A machine column houses a drive and needs a removable cover over its service openings, good for IP54. One fitter takes it off for repairs.

Heights are from the floor, widths from the column's centre plane. There are two openings, both 532 mm wide with 30 mm corners: one from 85 to 230, the other from 330 to 1,430. They lie in a flat 12 mm wall. The column's side edges stand 12 mm proud of this wall, 310 mm each side of the centre. Ribs stand at 315 mm each side, up to 300 high. The sole plate's top is at 25, and grease nipples sit at 1,550. Neither the cover nor its screws may stand out past the side edges. The seal under it is 4 mm thick once squeezed. We need 40 a year.

One cover over both openings needs one seal and leaves no joint between two lids. It is a flat S235 sheet, laser-cut and painted, 612 × 1,425 mm. That laps the openings by 40 mm all round and leaves 4 mm to the column's edges.

Depth decides the thickness. The seal takes 4 mm, the sheet 3 mm and an M8 button head 4.4 mm, which makes 11.4 of the 12 mm allowed.

Foam pushes a thin sheet outward between its screws, so there are fourteen 9 mm holes: six down each side, 278 mm apart, and one in the middle of top and bottom. They lie 22 mm outside the openings.

The sheet weighs 612 × 1,425 × 3 mm × 7.85 g/cm³ = 20.5 kg, awkward for one person to hold and screw. Two more holes in the top row hang it on pegs meanwhile. These are M8 × 25 set screws in the wall. Flush with its back, they would stand 13 mm out of its face, 1 mm past the column's side edges. We therefore ask the wall's designer to have them screwed in 13 mm, 1 mm beyond the back. They then end level with the side edges, which still leaves them 3 mm beyond the sheet when the seal is at its free 6 mm. A plate is welded to the back of the wall 2 mm above them, and we ask for a gap in that weld at each tip. The model shows only the cover, with the holes for these screws.

CAD program (build123d, mm):

```python
"""Column cover: x across from the column's centre plane, y up from a level 1350 above the floor, z outward from the seal."""

from build123d import *

AXIS_Z = 1350
CLEAR = {4: 4.5, 5: 5.5, 6: 6.6, 8: 9, 10: 11, 12: 13.5, 16: 17.5, 20: 22}  # ISO 273 medium


def grid(xs, ys):
    return [(x, y) for x in xs for y in ys]


def spaced(first, last, count):
    return [first + (last - first) * k / (count - 1) for k in range(count)]


WINDOW_HALF, WINDOWS_Z, WINDOW_R = 266, ((85, 230), (330, 1430)), 30
COVER_T, COVER_LAP, COVER_SCREW_LAP = 3, 40, 22
SPACER = {4: (4.3, 8), 8: (8.4, 14)}
SPACER_GRIP = 0.96
COVER_Y = (WINDOWS_Z[0][0] - AXIS_Z, WINDOWS_Z[1][1] - AXIS_Z)
COVER_ROWS = spaced(COVER_Y[0] - COVER_SCREW_LAP, COVER_Y[1] + COVER_SCREW_LAP, 6)
COVER_HOLES = grid((-WINDOW_HALF - COVER_SCREW_LAP, WINDOW_HALF + COVER_SCREW_LAP), COVER_ROWS) + grid([0], COVER_ROWS[::5])
COVER_PEGS = grid((-144, 144), COVER_ROWS[-1:])  # for M8 x 25 set screws that stand 12 out of the wall, level with the column's side edges


def drilled(points, d):
    with Locations(*points):
        Hole(d / 2)


width = 2 * WINDOW_HALF
height = COVER_Y[1] - COVER_Y[0]
r = WINDOW_R
holes = COVER_HOLES
t = COVER_T
gasket = False
centre = (0, sum(COVER_Y) / 2)
pegs = COVER_PEGS

with BuildPart() as part:
    with BuildSketch():
        with Locations(centre):
            RectangleRounded(width + 2 * COVER_LAP, height + 2 * COVER_LAP, r + COVER_LAP * (r > WINDOW_R))
            if gasket:
                RectangleRounded(width, height, r, mode=Mode.SUBTRACT)
    extrude(amount=t)
    drilled(holes, round(SPACER_GRIP * SPACER[8][1], 1) if gasket else CLEAR[8])
    if pegs:
        drilled(pegs, round(SPACER_GRIP * 8, 1) if gasket else CLEAR[8])

result = part.part
```
